On a waist belt, a 6 mm cable comes round from the back and has to turn down to the wearer's left leg. It needs a guide that hides the turn and keeps the cable from snagging.

Datum: the midpoint between two 9.5 mm holes through the belt, 42 mm apart on a level line, on the plane of the waist strap's outer face. The strap ends 13 mm below the holes. The belt's padding, through which they go, lies 1.5 mm behind that plane and ends 14.6 mm above the datum. M4 countersunk screws come through them from the wearer's side. They sit in a metal plate whose face is 5.5 mm behind the datum plane. The belt is soft and must not be crushed.

The cable arrives level from the rear, 13 mm above the datum and 9 mm out from its plane. It leaves straight down, near the middle. Load: an occasional tug by hand. 200 a year, with no money for tooling.

With no tool to pay for, I sinter it in PA12, which also allows a hollow shape with no draft to the walls.

It is a cap of 54 × 46 × 22 mm, open towards the belt and at the bottom. The cable is laid in from behind and needs no threading. The cap stands 8.4 mm higher than the padding, and the gap of 5.4 mm between padding and top wall is narrower than the cable. A tug draws the cable down toward the rear post, away from that gap. The rear end has an opening 10 mm high, centred 13 mm above the screws, which gives the 6 mm cable 2 mm on each side. Side and top walls are 3 mm, the front 4 mm, and the outer edges are chamfered by 3 mm so that clothing slides off.

Two posts stand on the screw line, with about 32 mm between them for the turn. Each runs on as a 9 mm boss through the belt to the plate, 5.5 mm behind. The screws therefore pull plastic against metal and leave the belt uncrushed. Each boss has a blind 5 mm hole for a melted-in M4 insert.

The model, in build123d:

```python
"""Cable holder. Takes the left leg's cable round from the back of the belt and lets it down."""

import math
from build123d import *

WALL = 2
DRAFT = 1
PIN_DRAFT = 0.6
CABLE_D = 6
WEB_T = 1.5
BELT_PAD_T = 3
BELT_STIFFENER = (64, 1)
BELT_T = WEB_T + BELT_PAD_T + BELT_STIFFENER[1]
BELT_SCREW_PITCH = 42
BELT_BOSS_D = 9
HOLDER = (54, 46, 22)
HOLDER_WAY_Y = 13
UP = (Align.CENTER, Align.CENTER, Align.MIN)
FLIP = Rot(180, 0, 0)


def boss(d, height):
    """A drafted boss that ends on z = 0."""
    return Solid.make_cone(d / 2 + height * math.tan(math.radians(DRAFT)), d / 2, height, Plane((0, 0, -height)))


def cored(depth, d=4):
    """The hole for an insert, slightly tapered; its mouth is on z = 0."""
    return Solid.make_cone(d / 2 - depth * math.tan(math.radians(PIN_DRAFT)), d / 2, depth, Plane((0, 0, -depth)))


BELT_SCREW_X = (-BELT_SCREW_PITCH / 2, BELT_SCREW_PITCH / 2)


def add_belt_bosses(mount):
    """Two bosses that reach through the belt and keep the screws from crushing it. The inserts' holes are blind"""
    with Locations(*[mount * Pos(x, 0, -BELT_T) * FLIP for x in BELT_SCREW_X]):
        add(boss(BELT_BOSS_D, BELT_T + 0.5))
        add(cored(BELT_T + 0.5, 5), mode=Mode.SUBTRACT)


length, height, depth = HOLDER
with BuildPart() as part:
    Box(length, height, depth, align=UP)
    chamfer(part.edges().group_by(Axis.Z)[-1], 3)
    with BuildSketch():
        with Locations((0, -2)):
            RectangleRounded(length - 2 * WALL - 2, height - 2, 3)
        with GridLocations(BELT_SCREW_PITCH, 0, 2, 1):
            Circle(5.2, mode=Mode.SUBTRACT)
        with Locations((length / 2, HOLDER_WAY_Y)):
            Rectangle(10, CABLE_D + 4)
    extrude(amount=depth - 4, mode=Mode.SUBTRACT)
    add_belt_bosses(Pos())

result = part.part
```
